Needed: 6,000 rear end shields a year for a fan-cooled motor that must keep out dust and hose water. The shield centres the rear bearing and carries the fan cowl.

All z values run rearwards from the frame's end face.
- Frame: aluminium, with a 130 mm recess 3.5 mm deep. Four M5 screws on a 148 mm circle, at 0, 90, 180 and 270 degrees.
- Bearing: 20 x 47 x 14, from z = 2 to 16, fixed on the steel shaft. A spring washer behind it works at 2.2 mm height with 90 N. The front bearing is 158 mm away, and the motor warms by 60 K.
- Shaft seal: 20 x 35 x 7, fitted from the rear.
- Fan: its disc turns at z = 31.
- Cowl: 159.6 mm inside, held by four radial M4 screws at z = 12, at 45 degrees to the frame screws. Cooling air must pass between shield and cowl.
- Air gap of the rotor: 0.3 mm.

The aluminium frame outgrows the steel shaft by 9.8e-6 x 60 x 158 = 0.09 mm, so this bearing has to slide. Its 47 mm seat is a sliding fit and runs on to z = 18.2, which leaves the spring washer its 2.2 mm. The seal seat is bored from the other side, from z = 27 to 20.

Die casting in A380 gives the dished shape, with a floor 4 mm thick. The seats and the 129.96 mm spigot are then turned true to each other, as the 0.3 mm air gap needs. The spigot can shift by 0.02 mm.

Everything ends at z = 27, which is 4 mm short of the fan. The body is 139 mm across, so air has a ring about 10 mm high under the cowl. Only four lugs for the frame screws and four narrow pads cross it. The pads are turned to 159.54 mm, where the cowl slides on closely, and tapped M4, 9 mm deep.

The model, in CadQuery:

```python
"""Rear shield."""

from math import radians, tan
import cadquery as cq

STOCK = 0.5
DRAFT = 1.5
QUARTERS, DIAGONALS = (0, 90, 180, 270), (45, 135, 225, 315)

PLAY = 0.02
BEARINGS = {6207: (35, 72, 17), 6206: (30, 62, 16), 6203: (17, 40, 12), 6006: (30, 55, 13), 6204: (20, 47, 14),
            30204: (20, 47, 15.25), 30202: (15, 35, 11.75)}
SEAT = BEARINGS[6204][1] / 2
LEAD_L, LEAD_ANGLE, SEAL_W = 1, 30, 7  # lead-in of bearing and seal seats; width of the seals
LEAD = LEAD_L * tan(radians(LEAD_ANGLE))
PITCHES = {3: 0.5, 4: 0.7, 5: 0.8, 6: 1, 8: 1.25, 10: 1.5, 14: 1.5, 20: 1.5}
CLEAR = {3: 3.4, 4: 4.5, 5: 5.5, 6: 6.6, 8: 8.4, 10: 11}
COWL_THREAD = (4, 9)
SHIELD_R = 69.5
LIP_R = 65
LIP_H = 3
LUG_R = 79
LUG_W = 9
LUG_T = 8.5
TIE_R = 74
REAR_SEAT = 18.2
REAR_L = 27
SEAL_R = 17.5
COWL_R = 81
COWL_T = 1.2
COWL_SCREW = 12


def turned(outline):
    """A closed outline of (radius, z), revolved."""
    return cq.Workplane("XZ").polyline(outline).close().revolve(360, (0, 0, 0), (0, 1, 0))


def lug(x0, x1, width, z0, z1, corner):
    """A lug along +x with rounded corners, drawn from z0 to z1, narrowing by the draft."""
    base = cq.Sketch().rect(x1 - x0, width).vertices().fillet(corner)
    return (
        cq.Workplane("XY", origin=((x0 + x1) / 2, 0, z0))
        .placeSketch(base)
        .extrude(z1 - z0, taper=DRAFT)
    )


def pilot(size, depth):
    """Diameter and depth of the hole under a thread."""
    return round(size - PITCHES[size] + 0.01, 1), depth + 1.6 * PITCHES[size]


def tapped(size, depth):
    """A tapped hole down from z = 0, with the drill's point."""
    d, drill_depth = pilot(size, depth)
    tip = -drill_depth - (d / 2 - 0.2) * tan(radians(20))
    return turned([(0, 1), (size / 2, 1), (size / 2, -depth), (d / 2, -depth), (d / 2, -drill_depth),
                   (0.2, tip), (0, tip)])


def mouth(r, z, way):
    """The outline of a seat's lead-in at z; the seat goes on that way."""
    return [(r + LEAD, z), (r, z + way * LEAD_L)]


REAR_BORES = [[*mouth(SEAT, 1, 1), (SEAT, REAR_SEAT), (14, REAR_SEAT)],
              [*mouth(SEAL_R, REAR_L, -1), (SEAL_R, REAR_L - SEAL_W), (14, REAR_L - SEAL_W)]]


def rear_shield_casting():
    nose = -LIP_H - STOCK
    outline = [(62, nose), (LIP_R + 0.4, nose), (LIP_R + 0.6, -STOCK), (SHIELD_R, -STOCK), (SHIELD_R - 0.5, 12), (60, 22), (24, 22), (22, REAR_L),
               (17.2, REAR_L), (17, REAR_L - SEAL_W + STOCK), (14.5, REAR_L - SEAL_W + STOCK), (14.7, REAR_SEAT - STOCK),
               (22.9, REAR_SEAT - STOCK), (23.2, 1), (27.7, 1), (28.5, 18), (56, 18), (61.5, 11)]
    section = (
        cq.Sketch()
        .polygon([*outline, outline[0]])
        .vertices(cq.selectors.BoxSelector((23.5, 10, -1), (70, 23, 1)))
        .fillet(2)
    )
    casting = cq.Workplane("XZ").placeSketch(section).revolve(360, (0, 0, 0), (0, 1, 0))

    tie_lug = lug(66, LUG_R, 2 * LUG_W, -STOCK, LUG_T, 1.5)
    for angle in QUARTERS:
        casting = casting.union(tie_lug.rotate((0, 0, 0), (0, 0, 1), angle))
    cowl_lug = lug(63, COWL_R, 9, -STOCK, 17, 1)
    for angle in DIAGONALS:
        casting = casting.union(cowl_lug.rotate((0, 0, 0), (0, 0, 1), angle))
    return casting


COWL_SEAT = COWL_R - COWL_T - 0.03

lip = LIP_R - PLAY
shield = rear_shield_casting().intersect(
    turned([(SEAT + LEAD, -LIP_H), (lip - 0.5, -LIP_H), (lip, 0.5 - LIP_H), (lip, 0), (COWL_SEAT, 0), (COWL_SEAT, REAR_L),
            *REAR_BORES[1], *reversed(REAR_BORES[0])])
)

cowl_hole = tapped(*COWL_THREAD).rotate((0, 0, 0), (0, 1, 0), 90).translate((COWL_SEAT, 0, COWL_SCREW))
for angle in DIAGONALS:
    shield = shield.cut(cowl_hole.rotate((0, 0, 0), (0, 0, 1), angle))

ties = (
    cq.Workplane("XY", origin=(0, 0, -LIP_H))
    .polarArray(TIE_R, 0, 360, 4)
    .circle(CLEAR[5] / 2)
    .extrude(LIP_H + REAR_L)
)
result = shield.cut(ties)
```
